Please design the motor gear for the vertical axis of a robot arm, one for each of 50 arms a year.

It drives a 94-tooth gear of module 2 with a 20° pressure angle, 130 mm away from axis to axis. With the free end of the motor shaft as z = 0, that gear's teeth lie from z = 1 to z = 21. The shaft is 24.04 mm in diameter and widens at z = 24, over a 0.5 mm bevel, to 25.01 mm. Its key is 8 mm wide and 20 mm long and stands 3 mm proud. An end washer 32 mm across, with an M8 screw into the shaft's end, keeps your part on.

The well round it is 82 mm in diameter. Torque peaks at 32 N m in both directions, speed at 3,400 rpm, and everything runs in grease.

Centres of 130 mm at module 2 need 130 teeth in all, so this gear has 36. It is 76 mm over the tips, 3 mm clear of the well all round. I make it 24 mm wide, as long as the shaft's seat, so that it covers the mating teeth on both sides. Bevel and washer don't clamp it: the washer lands on the shaft's end, and the bore's mouth, 24.8 mm wide, leaves 0.4 mm of play at the bevel. The shrink fit holds it.

The peak tooth load is 32 / 0.036 = 890 N. Bending is mild, about 60 MPa at the root. Contact stress is about 440 MPa before any shock, at a pitch-line speed of 12.7 m/s and on every move of the arm. That calls for hard flanks: 16MnCr5, turned, hobbed and case-hardened.

Hardening distorts the bore, so it is ground afterwards to 24 mm. This gives 0.04 mm of interference. It presses with about 150 MPa, which at a friction of 0.1 holds the gear along the shaft against more than 20 kN; straight teeth hardly push that way. To go on, the gear must be 145 °C warmer than the shaft. It is tempered at 180 °C and heated to that again, but no hotter, or the flanks soften. Only 0.004 mm is then free, and a gear that grips halfway needs more pull than a stud in the shaft's M8 thread surely gives. So the shaft's nose is first packed in dry ice and wiped dry: at −40 °C it is 0.012 mm thinner, which makes 0.016 mm free. The gear is pushed home in one go with the end washer, until that lands on the shaft's end. The keyway runs right through and leaves 18 mm of metal under the teeth. The tooth ends and the bore's mouth are chamfered.

The part in build123d (millimetres):

```python
"""Turret pinion."""

import math
from dataclasses import dataclass
from build123d import *

SNUG = 0.01
TIGHT = 0.02
BEARINGS = {"6205": (25, 52, 15), "6007": (35, 62, 14), "6001": (12, 28, 8), "3000": (10, 26, 12), "688": (8, 16, 5), "6808": (40, 52, 7)}
WAVE_WASHERS = {"6205": (51.6, 43.5, 0.6, 2.4), "6007": (61.6, 52, 0.6, 2.4), "6001": (27.6, 23, 0.3, 1.4)}  # outside, bore, strip, working height


@dataclass(frozen=True)
class Connector:
    """Angled flange socket with its plug: three phases and earth, and behind a barrier eight contacts for brake and encoder."""
    thread: int
    amps: int
    flange: int
    pitch: float  # of the flange's four screws
    screw: float
    hole: int  # under the flange, for its spigot and wires
    rise: int  # from the flange's seat to the plug's axis
    mouth: int  # from the flange's middle
    engaged: int
    plug: float
    plug_l: int

    screws = property(lambda c: corners(c.pitch, c.pitch))


M23 = Connector(23, 30, 35, 29, 3, 18, 26, 40, 18, 28, 78)


@dataclass(frozen=True)
class Motor:
    """AC servo motor. Its flange bears on z = 0, its body stands toward +z."""
    name: str
    stator: int
    stack: int
    rotor: int
    seat: int  # the shaft under the rotor
    body: int
    flange: int
    flange_t: int
    pcd: int
    bolt: int
    pilot: int
    pilot_h: int
    bearing: str
    seal: int
    nose: int
    nose_l: int
    nose_end: int
    key: tuple  # width, height, length, depth in the shaft
    tie: float
    cap: int
    brake: int
    brake_l: int
    brake_pcd: int
    brake_screw: float
    tail: int
    lengths: tuple  # of its flange, tie and brake screws
    brake_key: tuple
    socket: Connector
    lead_hole: int
    shrink: float  # the stator's interference, which centres it and takes its heat; it is gone at about 100 C
    pin: int  # takes the stator's torque, hot or cold: 560 N and 46 MPa at the large motor's peak
    bore: int = 0

    journal = property(lambda m: BEARINGS[m.bearing][0])
    race = property(lambda m: BEARINGS[m.bearing][1])
    race_w = property(lambda m: BEARINGS[m.bearing][2])
    journal_seat = property(lambda m: m.journal + SNUG)
    nose_seat = property(lambda m: m.nose + TIGHT * (1 if m.nose < 12 else 2))
    wave = property(lambda m: WAVE_WASHERS[m.bearing])
    wall = property(lambda m: 8 + m.race_w - m.pilot_h)  # inner face of the front wall
    end = property(lambda m: m.wall + m.stack + 10)  # the housing's rear face
    shield = property(lambda m: m.end + m.race_w)  # the shield's rear face
    tail_end = property(lambda m: m.shield + m.brake_l)  # the brake's rear face
    board = property(lambda m: m.tail_end + (14 if m.bore else 19))  # inner face of the cap's end
    fluted = property(lambda m: m.cap == m.body)  # its cap is as wide as its body, and has a flute for each tie screw
    cap_wall = property(lambda m: 6.5 if m.fluted else 3)
    cap_rim = property(lambda m: m.shield + (12 if m.fluted else 3))  # where the tie screws bear
    ties = property(lambda m: circle_of((m.stator + m.body) / 2, 4, 45))
    pin_z = property(lambda m: m.wall + 3 + m.stack // 2)
    bolts = property(lambda m: circle_of(m.pcd, 4, 45))
    brake_screws = property(lambda m: circle_of(m.brake_pcd, 3, 30))
    brake_hub = property(lambda m: m.tail + (12 if m.tail > 10 else 6))
    brake_key_z = property(lambda m: m.shield + 1 + m.brake_key[2] / 2)
    lead_y = property(lambda m: m.brake_pcd / 2 + 1)  # where the stator's leads pass the shield
    key_z = property(lambda m: m.nose_l / 2 - m.nose_end)


LARGE = Motor("Large", 115, 80, 70, 34, 131, 136, 14, 150, 8, 110, 4, "6205", 40, 24, 24, 50, (8, 7, 20, 4), 4, 114, 103, 44, 90, 5, 20, (25, 25, 50), (6, 6, 25, 3.5), M23, 8, 0.1, 4)
J1_MODULE = 2
J1_TEETH = (36, 94)
PX, NX, PY, NY, PZ, NZ = (Vector(v) for v in ((1, 0, 0), (-1, 0, 0), (0, 1, 0), (0, -1, 0), (0, 0, 1), (0, 0, -1)))
TURNED = []


def circle_of(pcd, count, start=0):
    """Points (u, v) of a bolt circle."""
    turns = [math.radians(start + 360 * k / count) for k in range(count)]
    return [(pcd / 2 * math.cos(t), pcd / 2 * math.sin(t)) for t in turns]


def corners(u, v):
    return [(a * u / 2, b * v / 2) for a in (-1, 1) for b in (-1, 1)]


def turned(outline):
    """Adds the solid of revolution about z with this half section of (diameter, z) points."""
    TURNED[:] = outline
    return revolve(half_section(outline), Axis.Z)


def half_section(outline):
    """Sketch of a turned piece's half section from (diameter, z) points."""
    with BuildSketch(Plane.XZ) as half:
        Polygon(*[(d / 2, z) for d, z in outline], align=None)
    return half.sketch


def keyway_top(d, key):
    return d / 2 - key[3] + key[1] + 0.2


def hub_keyway(d, key, z0, z1):
    add(Solid.make_box(keyway_top(d, key), key[0], z1 - z0, Plane((0, -key[0] / 2, z0))), mode=Mode.SUBTRACT)


def backlash(module):
    return 0.08 * module


def tooth_gaps(module, teeth):
    """Sketch of the ring that is cut away round an involute gear (20 degrees) with a tooth on +x."""
    pitch, angle = module * teeth / 2, math.radians(20)
    base, root, tip = pitch * math.cos(angle), pitch - 1.25 * module, pitch + module
    involute = lambda r: math.tan(a := math.acos(min(base / r, 1))) - a
    half = lambda r: (math.pi * module / 2 - backlash(module)) / (2 * pitch) + involute(pitch) - involute(r)
    radii = [root + (tip + 0.2 - root) * k / 4 for k in range(5)]
    flank = lambda middle, hand: [(r * math.cos(middle + hand * half(r)), r * math.sin(middle + hand * half(r))) for r in radii]
    with BuildSketch() as gaps:
        Circle(tip + 2)
        Polygon(*[p for k in range(teeth) for p in flank(2 * math.pi * k / teeth, -1) + flank(2 * math.pi * k / teeth, 1)[::-1]], align=None, mode=Mode.SUBTRACT)
    return gaps.sketch


def spur_gear(module, teeth, width, bore, hub=None):
    """Gear from z = 0, with a hub (diameter, length) below it."""
    tip = module * (teeth + 2)
    below = [(bore, -hub[1]), (hub[0], -hub[1]), (hub[0], 0)] if hub else [(bore, 0)]
    turned([*below, (tip - module, 0), (tip, module / 2), (tip, width - module / 2), (tip - module, width), (bore + 0.8, width), (bore, width - 0.4)])
    extrude(tooth_gaps(module, teeth), width, dir=PZ, mode=Mode.SUBTRACT)


with BuildPart() as pinion:
    spur_gear(J1_MODULE, J1_TEETH[0], LARGE.nose_l, LARGE.nose)
    hub_keyway(LARGE.nose, LARGE.key, 0, LARGE.nose_l)

result = pinion.part
```
